Between the wearer's upper back and the frame's cross beam we need a part that seats the back pad and anchors both shoulder straps. The datum is the middle of the beam's front face.

The beam is 150 mm wide and 34 mm high, with a 9 mm round lug at each screw. M3 screws come through it from behind at ±66 mm across and ±19 mm up, and stand 7 mm out of its face. A box 172 mm wide covers the beam from behind. Its front rim lies level with the beam's front face and reaches 42 mm below the datum; the part meets that rim. The pad's rear is curved to a 242 mm radius, and its middle lies 7.5 mm ahead of the datum. It reaches from 30 mm above to 88 mm below, and is about 280 mm wide.

Each strap is 40 mm wide and centred 101 mm from the middle. Its eye turns on a 5 × 50 mm pin, 36 mm up and 17.5 mm forward, which must go in from the middle. In a hard lift each strap pulls forward with 172 N. Sweat reaches everything. Yearly need: 200.

The straps set the structure. Together they pull forward with 344 N, 55 mm above the lower screws. The upper pair, 38 mm above the lower, would therefore hold about 250 N at each screw if the straps pulled in line with the screws. But they pull 35 mm further out, so the plate levers on its inner ribs, 30 mm inside the screws. These press on the beam with 172 × 35 / 30 = 200 N a side. Where that lands at the beam's top edge, an upper screw holds (172 × 55 + 200 × 36) / 38 = 440 N. Round a 6 mm long insert in its 4 mm hole that is 6 MPa of shear, and PA12 stands about 25.

I print the plate in PA12, so ribs, seat and strap ears come in one piece without a mould. The seat is a 1.8 mm curved wall on the pad's radius. If it ended with the box, 42 mm below the datum, the pad's lowest 46 mm would have no backing. So the wall runs down to 73 mm below, which leaves a soft edge of 15 mm, as at the pad's sides. Its curve stiffens the 31 mm that hang free under the box. Four 2.5 mm ribs bear on the beam, and a window opens the seat between the inner two.

Along the top runs a ledge 4 mm thick and 256 mm wide. On it stand two 6 mm ears for each strap. The outer ear's hole is blind, so the pin can't work out past the shoulder, and the pin is bonded in.

Four 9 mm posts hold brass M3 inserts for the beam's screws. A gusset ties each upper post to the ledge and the side wall. Without it the strap's pull would reach the post only through thin walls.

The part in build123d (millimetres):

```python
"""Back plate. Seats the back pad, and passes the shoulder straps' pull to the upper beam.

The origin lies 6.5 mm behind the middle of the beam's front face; X runs across, Y to the rear and Z up.
"""

import cmath
import math
from build123d import *

UPPER_Z = 786
UPPER_Y = 84
WALL = 1.8  # printed covers
WEB_PLY = 2
OUTPUT = (0, 0)
BEAM = (150, 34, 6.5, 4.5)  # length, height, web, rails
BEAM_SCREW_X = 66
INSERTS = {3: (4, 6), 4: (5, 8)}  # heat-set, by thread: hole, which is narrower than the insert's knurls, and insert's length
BEAM_SCREWS = [(way * BEAM_SCREW_X, z) for way in (1, -1) for z in (19, -19)]
BACK_BOX = (86, 110, 744, 812)  # the box behind the beam: half width, rear, bottom, top
RIB_T = 2.5
FOAM_T, FACE_T = 10, 2  # foam and its cloth face
BACK_PAD = (230, 58, 134, 698, 816)  # radius and y of the face, half width, bottom, top
LEDGE_Z, LEDGE_T, LEDGE_HALF = 817, 4, 128
BACK_POST_R, GUSSET_SKIN = 4.5, 0.5  # the back plate's screw posts; their gussets end this far inside the ledge's top and the side wall
HARNESS_X, HARNESS_PIN, HARNESS_EAR = (81, 121), (5, 50), 6  # each shoulder strap's eye lies round a pin in two ears on the ledge
HARNESS_PIN_AT = (60, LEDGE_Z + HARNESS_PIN[0] / 2 + WEB_PLY + 0.4)
BOX_FRONT = UPPER_Y - BEAM[2]
ACROSS = Plane((0, 0, 0), (1, 0, 0), (0, -1, 0))  # sketches in X and Z
ALONG = Plane((0, 0, 0), (0, 1, 0), (1, 0, 0))  # sketches in Y and Z
CUT = Mode.SUBTRACT


def course(corners, closed=False):
    """Straights and arcs through corners (x, y, radius), each as (start, end, angle turned)."""
    spots, arcs = [complex(c[0], c[1]) for c in corners], []
    for k, (corner, spot) in enumerate(zip(corners, spots)):
        if len(corner) < 3:
            arcs.append((spot, spot, 0))
            continue
        come, go = spot - spots[k - 1], spots[(k + 1) % len(spots)] - spot
        turn = cmath.phase(go / come)
        back = corner[2] * math.tan(abs(turn) / 2)
        arcs.append((spot - back * come / abs(come), spot + back * go / abs(go), turn))
    return joined(arcs, closed)


def joined(arcs, closed):
    runs = []
    for arc, after in zip(arcs, arcs[1:] + arcs[:closed]):
        runs += [arc, (arc[1], after[0], 0)]
    return [run for run in runs if abs(run[1] - run[0]) > 1e-6]


def enclosed(runs):
    with BuildSketch() as sketch:
        with BuildLine():
            for start, end, turn in runs:
                middle = (start + end) / 2 - 0.5j * (end - start) * math.tan(turn / 4)
                spots = [(p.real, p.imag) for p in (start, middle, end)]
                ThreePointArc(*spots) if turn else Line(spots[0], spots[2])
        make_face()
    return sketch.sketch


def outline(*corners):
    return enclosed(course(corners, True))


def rectangle(x0, x1, y0, y1, r=0):
    return outline(*[(x, y, r) if r else (x, y) for x, y in ((x0, y0), (x1, y0), (x1, y1), (x0, y1))])


def oval(w, h, r):
    return rectangle(-w / 2, w / 2, -h / 2, h / 2, r)


def discs(points, r):
    with BuildSketch() as sketch:
        with Locations(*points):
            Circle(r)
    return sketch.sketch


def belted(*circles):
    """The outline of a belt round circles (x, y, r), given anticlockwise."""
    normals = []
    for a, b in zip(circles, circles[1:] + circles[:1]):
        span = complex(b[0] - a[0], b[1] - a[1])
        normals.append(cmath.phase(span) - math.acos((a[2] - b[2]) / abs(span)))
    return enclosed(joined([(complex(x, y) + cmath.rect(r, normals[k - 1]), complex(x, y) + cmath.rect(r, normals[k]), (normals[k] - normals[k - 1]) % math.tau) for k, (x, y, r) in enumerate(circles)], True))


def layer(sketch, z0, z1, mode=Mode.ADD, on=Plane.XY):
    """Extrudes a sketch between two heights above a plane."""
    extrude(on.offset(z0).location * sketch, amount=z1 - z0, dir=on.z_dir, mode=mode)


def revolved(profile):
    """A body of revolution about Z from corners (r, z, radius)."""
    with BuildPart() as body:
        revolve(ACROSS.location * outline(*profile), Axis.Z)
    return body.part


def facing(point, way):
    return Plane(point, z_dir=way).location


def sink(places, profile, above=0.0):
    """Cuts a round hole of that profile (r, z) at each place, whose Z points out of the work."""
    tool = revolved([(0, above), *([(profile[0][0], above)] if above else []), *profile, *([(0, profile[-1][1])] if profile[-1][0] else [])])
    add([place * tool for place in places], mode=CUT)


def drilled(places, d, depth, above=0.0):
    sink(places, [(d / 2, 0), (d / 2, -depth)], above)


def insert_holes(places, thread):
    outside, long = INSERTS[thread]
    drilled(places, outside, long + 2)


UPPER = Pos(0, UPPER_Y, UPPER_Z)
REARWARD = Plane((0, 0, 0), (1, 0, 0), (0, 1, 0))  # sketches in x and -z


def plane_of(origin, plane=Plane.XY):
    """A plane of the product, as seen from a piece's origin."""
    return Plane(origin.inverse() * plane.location)


def pad_ring(pad, r0, r1, half):
    """A band behind a pad's face, from r0 to r1 behind it, ending radially where the face is half wide."""
    r, y = pad[:2]
    centre, angle = complex(0, y - r), math.asin(half / r)
    end = lambda behind, way: centre + cmath.rect(r + behind, math.pi / 2 + way * angle)
    return enclosed(joined([(end(r1, -1), end(r1, 1), 2 * angle), (end(r0, 1), end(r0, -1), -2 * angle)], True))


def beam_posts(y0, y1, r=4.4):
    layer(discs(BEAM_SCREWS, r), y0, y1, on=REARWARD)


def beam_screw_places(y):
    return [REARWARD.location * Pos(x, z, y) for x, z in BEAM_SCREWS]


def harness_pin_place(way=1):
    """It goes in from the middle, and ends in the outer ear."""
    return facing((way * (sum(HARNESS_X) - HARNESS_PIN[1]) / 2, *HARNESS_PIN_AT), (way, 0, 0))


at, behind, (half, _, bottom, _) = plane_of(UPPER), FOAM_T + FACE_T, BACK_BOX
(y, z), r = HARNESS_PIN_AT, HARNESS_PIN[0] / 2 + 3.5
wearer = discs([(0, BACK_PAD[1] - BACK_PAD[0])], BACK_PAD[0] + behind + 0.5)
inset = BACK_POST_R + GUSSET_SKIN
gusset = [BEAM_SCREWS[1], *[(x, UPPER_Z - LEDGE_Z + inset) for x in (BEAM_SCREW_X, half - inset)]]
with BuildPart() as plate:
    layer(rectangle(-half, half, 40, BOX_FRONT), bottom, LEDGE_Z, on=at)
    layer(rectangle(-half + WALL, half - WALL, 40, BOX_FRONT), bottom + WALL, LEDGE_Z - LEDGE_T, CUT, at)
    layer(outline((-LEDGE_HALF, 30), (LEDGE_HALF, 30), (LEDGE_HALF, y + r + 0.5, 1), (half, BOX_FRONT), (-half, BOX_FRONT), (-LEDGE_HALF, y + r + 0.5, 1)), LEDGE_Z - LEDGE_T, LEDGE_Z, on=at)  # ledge for the shoulder straps
    for x in (BEAM_SCREW_X, -BEAM_SCREW_X, 36, -36):  # ribs that bear on the beam
        layer(rectangle(x - RIB_T / 2, x + RIB_T / 2, 40, BOX_FRONT), bottom, LEDGE_Z, on=at)
    beam_posts(-30, -BEAM[2], BACK_POST_R)
    for way in (1, -1):  # a gusset takes each strap's pull from the ledge to the upper post
        layer(belted(*[(way * x, down, BACK_POST_R) for x, down in gusset[::way]]), -30, -BEAM[2], on=REARWARD)
    layer(wearer, bottom - 1, LEDGE_Z + 1, CUT, at)
    layer(pad_ring(BACK_PAD, behind, behind + WALL, 119), BACK_PAD[3] + 15, LEDGE_Z, on=at)  # the seat runs on below the box, and ends 15 inside the pad's sides and bottom
    layer(oval(60, 44, 8), -60, -BEAM[2] - 1, CUT, REARWARD.shift_origin((0, 0, -10)))
    insert_holes(beam_screw_places(-BEAM[2]), 3)
    for way in (1, -1):
        for x in (HARNESS_X[0] - 0.5 - HARNESS_EAR, HARNESS_X[1] + 0.5):
            layer(rectangle(y - r, y + r, LEDGE_Z, z) + discs([HARNESS_PIN_AT], r), *sorted((way * x, way * (x + HARNESS_EAR))), on=plane_of(UPPER, ALONG))
        layer(discs([OUTPUT], HARNESS_PIN[0] / 2 + 0.05), -HARNESS_EAR, HARNESS_PIN[1], CUT, Plane(UPPER.inverse() * harness_pin_place(way)))

result = plate.part
```
